At the tail of a bottle conveyor each of five flat-top chains turns back round an idling wheel, so 200 wheels are needed a year. The wheels share a steel tube of 50 mm outside diameter, which runs in its own bearings, and stand 85 mm apart on it. The chain's plates are 82.6 mm wide and 4 mm thick, and their upper face must run at 72 mm radius. Under them, in the middle, sit hinges 42 mm wide and 9 mm high, which must be guided sideways. The chain pulls with less than 50 N at about 35 rpm, in a damp hall without lubrication.

A light, slow and unlubricated chain suits a plain wheel without teeth. I turn it from acetal, which runs dry and does not rust, and groove and bore it in one chucking so that the rims run true to the bore.

The plates run on two rims of 68 mm radius, which is 72 less their 4 mm. Between the rims a groove 44 mm wide and 9 mm deep takes the hinges with 1 mm of play a side, and so keeps the chain on its line. The wheel is 60 mm wide: that leaves 8 mm for each rim and 25 mm between neighbours.

The bore is 50.2 mm, so the wheel slides along the tube to its place. One M8 set screw holds it there. Its hole enters through the groove, and a 25 mm screw sinks 9 mm below the groove's floor, clear of the hinges.

The model, in FreeCAD:

```python
"""Tail wheel. The chain's plates run on the rims, its hinges in the groove."""

import FreeCAD as App
import Part
from FreeCAD import Vector

CHAIN_T = 4
HINGE_W = 42
HINGE_H = 9
WRAP_R = 72
WHEEL_W = 60
TAIL_TUBE_D = 50
FORE = Vector(1, 0, 0)


def disc(radius, width):
    """A cylinder about the z axis, centred on the origin."""
    return Part.makeCylinder(radius, width, Vector(0, 0, -width / 2))


rim, groove, bore = WRAP_R - CHAIN_T, WRAP_R - CHAIN_T - HINGE_H, (TAIL_TUBE_D + 0.2) / 2
wheel = disc(rim, WHEEL_W).cut(disc(bore, WHEEL_W + 2))
wheel = wheel.cut(disc(rim + 1, HINGE_W + 2).cut(disc(groove, HINGE_W + 2)))
wheel = wheel.cut(Part.makeCylinder(8 / 2, rim, Vector(0, 0, 0), FORE))  # for the set screw

result = wheel
Part.show(result)
```
